Under the base of a wafer prealigner sits a bracket that carries a locating tab, a rest button and two cable points. Datum, mm: the spindle axis and the base's underside. u runs along the tool frame's face; v points toward the frame, 90° anticlockwise from u seen from below; d is depth.

- Base: M5 screws at (7,43), (16,−41), (105,−43); 4 mm dowels at (6,0), (101,−31).
- Tab: 2 mm sheet against a downward face at d 8, M3 at (−6,30), (−6,12). Its edge meets the frame's stop at u −17 when the unit is fitted by hand.
- Button: 4 mm stem at (64.5,−53) in the lowest face, d 23. It can take the unit's whole 64 N.
- A 3 mm key must reach a levelling screw above (48.8,46.7).
- An earth lead and a cable clip need M4 threads on the side away from the frame.
- Mass at most 0.35 kg.
- Cleanroom; 60 a year.

Everything on this bracket is placed from the base's underside, so it is one piece, milled from 6061-T6, 23 mm high, tumbled and chromated. At 60 a year no tooling is needed.

Solid, it would weigh about 0.63 kg. A pocket from above takes out 5,700 mm² x 17 mm = 97,000 mm³, or 0.26 kg, and leaves a 6 mm floor. A window through that floor and an arch in the outer side remove more.

The three M5 heads sit in 10 mm counterbores, 11 mm deep, so they stay above the lowest face; 12 mm of metal remains under each head. Both dowels are pressed into 3.98 mm holes and set position and angle, which the screws' 5.5 mm holes cannot do.

A ledge 8 mm thick gives the tab its seat and the full depth of its M3 threads. A 6 mm hole through the solid rim lets the 3 mm key up to the levelling screw. The earth screw has a flat, spot-faced seat for its washer.

The model, in CadQuery:

```python
"""Foot bracket. X is u and Y is v; Z points down, with the base's underside at Z = 78, so d = Z - 78.
BALLS are the places of the levelling screws, in axes turned by -MOUNT_ANGLE about Z from u and v."""

import cadquery as cq

MOUNT_ANGLE = 13
PITCH = {2.5: 0.45, 3: 0.5, 4: 0.7, 5: 0.8, 6: 1}
CLEAR = {2.5: 2.9, 3: 3.4, 4: 4.5, 5: 5.5}
DOWEL_GRIP = 0.02
BALLS = [(-52, -47, -45.5), (37, 56.5, -45.5), (164, -40, 7.5)]
BASE_BOTTOM = 78
FOOT_BOTTOM = 101
FOOT_FLOOR = 95
FOOT_SCREW_SEAT = 90
FOOT_CORNER = 4.2
FOOT_SIDE = -59
FOOT_CHEEK = -55
FOOT_NOSE = -48
FOOT_ARCH_BACK = -42
FOOT_LUG = -2
FOOT_OUTLINE = [(0, FOOT_NOSE, 1), (10, FOOT_NOSE, FOOT_CORNER), (10, FOOT_CHEEK, 2), (29, FOOT_CHEEK, 12), (39, FOOT_SIDE, 2), (91, FOOT_SIDE, 2), (120, -49, 3), (65, 51, 3), (FOOT_LUG, 51, 2.5)]
FOOT_FRONT = [(FOOT_LUG, 37, 10), (0, 22, 10)]
FOOT_ROOM = [(*p, FOOT_CORNER) for p in ((13, -28), (24, -34), (24, -47), (94, -47), (94, -24), (58, 40), (13, 40))]
FOOT_WINDOW = [(*p, FOOT_CORNER) for p in ((40, -16), (75, -42), (88, -42), (88, -24), (58, 29), (40, 29))]
FOOT_LEDGE = [(FOOT_LUG, 37, FOOT_CORNER), (-10, 37, 3), (-10, 7, 3), (0, 7, FOOT_CORNER)]
FOOT_ARCH = [(23, BASE_BOTTOM - 5), (23, 91.5, 3.2), (40, 91.5, 20), (57, 94.3, 12), (91, 91, 3.2), (96, 84, 3.2), (96, BASE_BOTTOM - 5)]
FOOT_CHAMFER = 0.6
FOOT_COUNTERBORE = 10
KEY_WAY_D = 6
FOOT_SCREWS = [(7, 43), (16, -41), (105, -43)]
FOOT_DOWELS = [(6, 0), (101, -31)]
FOOT_DOWEL_D = 4
TAB_SEAT = 86
TAB_SCREWS = [(-6, y) for y in (30, 12)]
BUTTON_AT = (64.5, -53)
BUTTON_STEM_D = 4
EARTH_AT = (5, FOOT_NOSE, 89)  # M4, for the host's earth lead
EARTH_THREAD = 9
CLIP_AT = (18, FOOT_CHEEK, 96.5)  # M4, for the host's cable clip
CLIP_THREAD = 4.5


def outline(points):
    """A sketch through corners (u, v) or (u, v, radius)."""
    corners = [p[:2] for p in points]
    sketch = cq.Sketch().polygon([*corners, corners[0]])
    for p in points:
        if len(p) > 2:
            corner = cq.selectors.NearestToPointSelector((*p[:2], 0))
            sketch = sketch.reset().vertices(corner).fillet(p[2])
    return sketch.reset()


def prism(points, start, end):
    """Extrudes an outline along Z."""
    return cq.Workplane("XY", origin=(0, 0, start)).placeSketch(outline(points)).extrude(end - start)


def tap(at, d, depth):
    """A blind thread along +Y, with the tap drill's hole three pitches deeper."""
    drill = d - PITCH[d]
    deep = depth + 3 * PITCH[d]
    return (
        cq.Workplane("XY", origin=at)
        .polyline([(0, 0), (d / 2, 0), (d / 2, depth), (drill / 2, depth), (drill / 2, deep), (0, deep + 0.3 * drill)])
        .close()
        .revolve(360, (0, 0), (0, 1))
    )


arch = (
    cq.Workplane("XZ", origin=(0, FOOT_ARCH_BACK, 0))
    .placeSketch(outline(FOOT_ARCH))
    .extrude(FOOT_ARCH_BACK - FOOT_SIDE)
)

part = (
    prism(FOOT_OUTLINE + FOOT_FRONT, BASE_BOTTOM, FOOT_BOTTOM)
    .faces(">Z")
    .edges()
    .chamfer(FOOT_CHAMFER)
    .union(prism(FOOT_OUTLINE + FOOT_LEDGE, BASE_BOTTOM, TAB_SEAT))
    .cut(prism(FOOT_ROOM, BASE_BOTTOM, FOOT_FLOOR))
    .cut(prism(FOOT_WINDOW, FOOT_FLOOR, FOOT_BOTTOM))
    .cut(arch)
)

part = (
    part.copyWorkplane(cq.Workplane("XY", origin=(0, 0, FOOT_BOTTOM)))
    .pushPoints(FOOT_SCREWS)
    .cboreHole(CLEAR[5], FOOT_COUNTERBORE, FOOT_BOTTOM - FOOT_SCREW_SEAT)
    .pushPoints(FOOT_DOWELS)
    .hole(FOOT_DOWEL_D - DOWEL_GRIP)
    .pushPoints(TAB_SCREWS)
    .hole(3)
    .pushPoints([BUTTON_AT])
    .hole(BUTTON_STEM_D)
    .transformed(rotate=(0, 0, -MOUNT_ANGLE))
    .pushPoints([BALLS[1][:2]])
    .hole(KEY_WAY_D)  # key way to the adjuster
)

part = (
    part.copyWorkplane(cq.Workplane("XZ", origin=EARTH_AT))
    .circle((FOOT_COUNTERBORE - 0.5) / 2)
    .cutBlind(EARTH_AT[1] - FOOT_SIDE)
    .cut(tap(EARTH_AT, 4, EARTH_THREAD))
    .cut(tap(CLIP_AT, 4, CLIP_THREAD))
)

result = part
```
